The lifting scoop of a dredging robot swings on steel pins, and so do the bases of its two rams. At each of these joints a replaceable bearing is needed between pin and frame.

The pin is hardened, chromed and 19.95 mm in diameter, with grease fed from a hole at mid-length. The frame offers a steel boss 30 mm long and 40 mm outside, reamed to 25.00 mm after welding. Fork plates stand 0.5 mm off each end of the boss, so nothing may stick out beyond that.

The radial load reaches 25 kN. The motion is a slow swing of at most 53°, a few times a minute, under dirty water. We need 240 a year.

High load at a slow swing, with grease and dirty water, suits phosphor bronze against a chromed pin. Over the full 30 mm length the pressure is 25,000 / (20 × 30) = 42 MPa.

The outside is 25.05 mm, a press fit of 0.05 mm in the reamed boss. Pressing closes the bore, so it is turned to 20.05 mm. If all the interference reaches it, the bore ends near 20.00 mm and still leaves 0.05 mm of play on the pin's diameter.

Bore and outside are turned in one chucking, which keeps the thin wall even and the pin in line. A 0.5 mm chamfer outside starts the bush into the boss, and 0.4 mm inside leads the pin in. The length equals the boss, so the ends stay clear of the fork.

CAD program (CadQuery, mm):

```python
"""Bush. Pressed into a pivot boss, which closes its bore to size"""

import cadquery as cq

PIN_D = 20
BUSH_D = 25
BOSS_L = 30

bore, outside = PIN_D / 2 + 0.025, BUSH_D / 2 + 0.025

result = (
    cq.Workplane("XY", origin=(0, 0, -BOSS_L / 2))
    .circle(outside)
    .circle(bore)
    .extrude(BOSS_L)
    .faces("|Z")
    .edges(cq.selectors.RadiusNthSelector(0))
    .chamfer(0.4)
    .faces("|Z")
    .edges(cq.selectors.RadiusNthSelector(-1))
    .chamfer(0.5)
)
```
